Where the suction line passes a sampler's sealed wall, this piece joins a stainless elbow outside to a soft pump tube inside. From its seat on the wall's seal, the layers inward are 1.6 mm of squeezed seal (18 mm across), 3.5 mm of plastic with a 10.2 mm hole, and an M10 x 1 nut 5 mm thick. The elbow is 6 mm tube with a 4 mm bore. The pump tube has a 4.8 mm bore, covers 12 mm and is held by a spring clip 5 mm wide. A 100 N downward pull acts on the elbow 20 mm outside the seat, and purging reaches 3 bar. It carries sewage. Two hundred are used each year.

Turning makes socket, thread and barb in one piece, with no extra joint inside the sealed box. Stainless 316 resists sewage and lets the elbow be silver brazed in.

The flange is 18 mm across, as wide as the seal, and 4 mm thick, with two flats 15 mm apart to hold it while the nut is tightened. The socket, 6.1 mm in diameter and 12 mm deep, supports the elbow against bending. Around it the thread's core carries 100 x 20 = 2000 N mm at about 39 MPa.

The 12 mm shank covers seal, wall and nut, 10.1 mm together. Beyond it a 13 mm barb rises to 7 mm and drops squarely to 6 mm, and the clip sits behind that edge. At 3 bar the tube is pushed off with only 0.3 x 38.5 = 12 N. The 4 mm bore continues the elbow's.

CAD program (CadQuery, mm):

```python
"""Inlet bush. The elbow is brazed into its socket, and the pump tube goes on its barb."""

import cadquery as cq

ELBOW_IN = 8
BUSH_D, BUSH_FLANGE, BUSH_THREAD, BUSH_L, BUSH_BORE, BUSH_FLATS = 18, 4, 10, 12, 6.1, 15
NOZZLE_BORE = 4
BARB_D, BARB_ROOT, BARB_TIP, BARB_RISE, BARB_HEAD, BARB_L = 7, 6, 5, 3.5, 4, 13  # for 4.8 mm tube
UP = (True, True, False)


def turned(*profile):
    """A solid of revolution about z from (radius, z) corners."""
    return cq.Workplane("XZ").polyline(profile).close().revolve(360, (0, 0), (0, 1))


def spanner_flats(across, z0, z1):
    """The stock that two spanner flats take away."""
    return (
        cq.Workplane("XY", origin=(0, 0, z0))
        .pushPoints([(0, side * (across / 2 + 5)) for side in (-1, 1)])
        .box(30, 10, z1 - z0, centered=UP)
    )


def barb(root):
    """A hose barb from its tip up to the shoulder at z = root; the clip sits behind its square edge."""
    tip = root - BARB_L
    return [(BARB_TIP / 2, tip), (BARB_D / 2, tip + BARB_RISE), (BARB_D / 2, tip + BARB_HEAD), (BARB_ROOT / 2, tip + BARB_HEAD), (BARB_ROOT / 2, root)]


BUSH_FLAT_Z, BUSH_END, BUSH_LEAD = 1, -BUSH_L - BARB_L, 0.3
BUSH_PROFILE = [*barb(-BUSH_L), (BUSH_THREAD / 2 - 0.7, -BUSH_L), (BUSH_THREAD / 2, 0.7 - BUSH_L), (BUSH_THREAD / 2, 0), (BUSH_D / 2, 0),
                (BUSH_D / 2, BUSH_FLANGE - 0.5), (BUSH_D / 2 - 0.5, BUSH_FLANGE)]

result = (
    turned((0, BUSH_END), *BUSH_PROFILE, (0, BUSH_FLANGE))  # M10 x 1
    .faces(">Z").workplane(origin=(0, 0, 0))
    .hole(NOZZLE_BORE)
    .faces(">Z").workplane(origin=(0, 0, 0))
    .cskHole(BUSH_BORE, BUSH_BORE + 2 * BUSH_LEAD, 90, depth=BUSH_FLANGE + ELBOW_IN)
    .cut(spanner_flats(BUSH_FLATS, BUSH_FLAT_Z, BUSH_FLANGE))
)
```
